This is the body of an electric cylinder: a piston with a magnet runs in its 90 mm bore, and two caps 712 mm apart, with O-ringed spigots, are drawn onto it by eight 10 mm tie rods on a 120 mm circle, with up to about 80 kN in all. Measured from the rear end, midway between two rods, it carries magnetic switches at 138 and 617 mm and their junction box at 90 mm, each 32 mm long with M3 screws 22 mm apart, and a 3 mm lead from the far switch; M12 breathers sit opposite at 214 and 648 mm. M10 screws at 32 and 690 mm, on both sides at right angles to the switches, fix its angle on the caps; it works in studio dust, and 72 are needed a year.

The switches must sense the magnet through the wall, so the tube cannot be ordinary steel. Drawn aluminium cylinder tube has a finished bore, and leaves only the ends to face and the seats to mill.

At 106 mm outside it clears the tie rods by 2 mm and has an 8 mm wall. The clamping force gives 80,000 / 2,463 mm² = 32 MPa, and about 36 MPa across the fixing screws' holes.

Each switch and the box get a flat 34 mm long, cut 0.5 mm deep. The M3 holes stop inside the wall, so the bore stays closed. The far switch's lead is pressed into a 3 mm groove beside the flats, where the tie rods cannot chafe it; at least 4.5 mm of wall remains under it.

Spot faces 20 mm wide let sealing washers sit flat under the four fixing screws, and 22 mm ones give the breathers a flat seat. The ends are chamfered 0.8 mm to lead the O-rings in.

The model, in CadQuery:

```python
"""Barrel. Its rear end lies on z = 0, and the switches face +x.

The heights named _Z, SWITCHES and LEAD_GROOVE are counted from the joint below the cylinder, 165 mm (BARREL_Z) behind that end.
"""

import math
import cadquery as cq

EDGE = 0.8
PITCH = {3: 0.5, 4: 0.7, 5: 0.8, 6: 1, 8: 1.25, 10: 1.5, 12: 1.75, 16: 2}  # ISO coarse threads
CLEAR = {3: 3.4, 4: 4.5, 5: 5.5, 6: 6.6, 8: 9, 10: 11, 12: 13.5, 16: 17.5}  # ISO 273 medium holes
STROKE_IN = 130  # the piston's travel from PISTON_Z back to the rear buffer
OVERRUN_IN, OVERRUN_OUT = 27, 22  # from where each limit switch opens to its buffer
SQUARE_H = 75
COVER_T = 10
HOUSING_H = 50
HOUSING_Z = SQUARE_H + COVER_T
CAP_Z = HOUSING_Z + HOUSING_H
REAR_CAP_H = 30
REAR_SPIGOT = 42
BARREL_D, BARREL_BORE, BARREL_L = 106, 90, 712
BARREL_Z = CAP_Z + REAR_CAP_H
FRONT_Z = BARREL_Z + BARREL_L
LOCATOR_INSET = (32, 22)
LOCATOR_SEAT = 50.5
FRONT_SPIGOT = 32
NUT_FLANGE_T = 12
BUFFER_T = 30
FRONT_BUFFER_T = 20
STRIKER_T = 6
PISTON_BODY = 50
PISTON_Z = BARREL_Z + REAR_SPIGOT + BUFFER_T + STROKE_IN + STRIKER_T + NUT_FLANGE_T
STROKE_OUT = FRONT_Z - FRONT_SPIGOT - FRONT_BUFFER_T - PISTON_BODY - PISTON_Z
MAGNET_W = 6
MAGNET_AT = 22
SWITCH_REACH = 4  # a limit switch opens this far before the magnet is under its middle
SWITCHES = [PISTON_Z + MAGNET_AT + MAGNET_W / 2 + travel for travel in (OVERRUN_IN - STROKE_IN - SWITCH_REACH, STROKE_OUT - OVERRUN_OUT + SWITCH_REACH)]
BREATHERS, BREATHER_D, BREATHER_SEAT = (PISTON_Z - NUT_FLANGE_T / 2 - BARREL_Z, BARREL_L - FRONT_SPIGOT - FRONT_BUFFER_T - 12), 12, 52
SWITCH_SIZE, SWITCH_SEAT, SWITCH_SCREWS = (6, 10, 32), 52.5, (-11, 11)
SWITCH_BOX = (14, 24, 32)
SWITCH_BOX_Z = 255
LEAD_GROOVE_W, LEAD_GROOVE_Y, LEAD_GROOVE_FLOOR = 3, 9, 49  # the far switch's lead is pressed into it
LEAD_GROOVE = (SWITCH_BOX_Z + SWITCH_BOX[2] / 2 + 10, SWITCHES[1] - SWITCH_SIZE[2] / 2 - 10)


def tapped(d, depth):
    """A blind tapped hole, down from z = 0, with the tap drill's run-on and point."""
    core, deep = (d - PITCH[d]) / 2, depth + 2 * PITCH[d]
    return (
        cq.Workplane("XZ")
        .polyline([(0, 0), (0, -deep - core * math.tan(math.radians(20))), (core, -deep), (core, -depth), (d / 2, -depth), (d / 2, 0)])
        .close()
        .revolve(360, (0, 0), (0, 1))
    )


LOCATORS = (LOCATOR_INSET[0], BARREL_L - LOCATOR_INSET[1])
LOCATOR_SPOT, BREATHER_SPOT, SWITCH_TAP = 20, 22, 4.8
SWITCH_FLATS = [*SWITCHES, SWITCH_BOX_Z]

barrel = (
    cq.Workplane("XY")
    .circle(BARREL_D / 2)
    .circle(BARREL_BORE / 2)
    .extrude(BARREL_L)
    .faces("<Z or >Z")
    .edges()
    .chamfer(EDGE)
)
barrel = (
    barrel.copyWorkplane(cq.Workplane("XZ", origin=(0, -BARREL_D / 2, 0)))
    .pushPoints([(0, z) for z in LOCATORS])
    .cboreHole(CLEAR[10], LOCATOR_SPOT, BARREL_D / 2 - LOCATOR_SEAT, BARREL_D / 4)
    .copyWorkplane(cq.Workplane("ZX", origin=(0, BARREL_D / 2, 0)))
    .pushPoints([(z, 0) for z in LOCATORS])
    .cboreHole(CLEAR[10], LOCATOR_SPOT, BARREL_D / 2 - LOCATOR_SEAT, BARREL_D / 4)
)

# flats for the limit switches and their box
flat = cq.Workplane("XY").box(BARREL_D, BARREL_D, SWITCH_SIZE[2] + 2, centered=(False, True, True))
screw_hole = tapped(3, SWITCH_TAP).rotate((0, 0, 0), (0, 1, 0), 90)
for z in SWITCH_FLATS:
    barrel = barrel.cut(flat.translate((SWITCH_SEAT, 0, z - BARREL_Z)))
    for dz in SWITCH_SCREWS:
        barrel = barrel.cut(screw_hole.translate((SWITCH_SEAT, 0, z - BARREL_Z + dz)))

lead_groove = (
    cq.Workplane("YZ", origin=(LEAD_GROOVE_FLOOR, 0, 0))
    .center(LEAD_GROOVE_Y, sum(LEAD_GROOVE) / 2 - BARREL_Z)
    .slot2D(LEAD_GROOVE[1] - LEAD_GROOVE[0] + LEAD_GROOVE_W, LEAD_GROOVE_W, 90)
    .extrude(BARREL_D / 2)
)
barrel = barrel.cut(lead_groove)

barrel = (
    barrel.copyWorkplane(cq.Workplane("ZY", origin=(-BARREL_D / 2, 0, 0)))
    .pushPoints([(z, 0) for z in BREATHERS])
    .cboreHole(BREATHER_D, BREATHER_SPOT, BARREL_D / 2 - BREATHER_SEAT, BARREL_D / 4)
)

result = barrel
```
